An inertial sensor has to ride on the thigh side of a leg brace, fixed to the flat aluminium plate inside the knee housing. Design what carries it there and fends off the loose wires around it.

The module is 26 x 28.5 x 1.6 mm, with two holes for M2.5 screws 23.6 mm apart on its middle line, along the longer side. The plate has two M2.5 threads at the same spacing, and the screws are 10 mm long. A 4 mm high socket stands near one of the 28.5 mm edges, on the side away from the plate. The module's underside must not touch metal.

From the middle of the holes, along their line, another board begins at 17.5 mm one way and a load cell at 20.5 mm the other. At right angles a metal block stands at 19.5 mm. Loads are only those of walking. Five a year, used indoors.

An open tray answers both needs: its floor insulates and its walls keep wires off. At five a year it is printed solid in ABS, floor down on the bed.

The tray is 32 x 33 mm outside with 2 mm walls, which leaves 28 x 29 mm for the 26 x 28.5 mm module and stays inside the neighbours. Two 7 mm posts lift the module to 4 mm, so there is 2 mm of air under it for solder joints. The screws pass through module, post and floor in 2.9 mm holes. Of their 10 mm, 5.6 is used up there and 4.4 mm enters the plate's thread, so the same two screws hold module and tray.

The walls are 10 mm high, just above the socket's top at 9.6 mm. Two walls have a pair of 7 mm notches each, cut down to the module's level.

The part in CadQuery (millimetres):

```python
"""Sensor holder."""

import cadquery as cq

CLEAR = {2.5: 2.9, 3: 3.4, 4: 4.5, 5: 5.5, 6: 6.6}
IMU_L = 26
IMU_HOLES = [(0, -11.8), (0, 11.8)]
HOLDER_L, HOLDER_W, HOLDER_H, HOLDER_WALL, HOLDER_POST, HOLDER_NOTCH = 32, 33, 10, 2, 4, 7

pocket = (
    cq.Workplane("XY", origin=(0, 0, HOLDER_WALL))
    .rect(HOLDER_L - 2 * HOLDER_WALL, HOLDER_W - 2 * HOLDER_WALL)
    .extrude(HOLDER_H)
)
notches = (
    cq.Workplane("XY", origin=(0, 0, HOLDER_POST))
    .rarray(IMU_L - HOLDER_NOTCH, 1, 2, 1)
    .rect(HOLDER_NOTCH, HOLDER_W)
    .extrude(HOLDER_H)
)
posts = (
    cq.Workplane("XY", origin=(0, 0, HOLDER_WALL))
    .pushPoints(IMU_HOLES)
    .circle(7 / 2)
    .extrude(HOLDER_POST - HOLDER_WALL)
)

holder = (
    cq.Workplane("XY")
    .rect(HOLDER_L, HOLDER_W)
    .extrude(HOLDER_H)
    .edges("|Z")
    .fillet(2)
    .cut(pocket)
    .cut(notches)
    .union(posts)
    .copyWorkplane(cq.Workplane("XY", origin=(0, 0, HOLDER_POST)))
    .pushPoints(IMU_HOLES)
    .hole(CLEAR[2.5])
)

result = holder
```
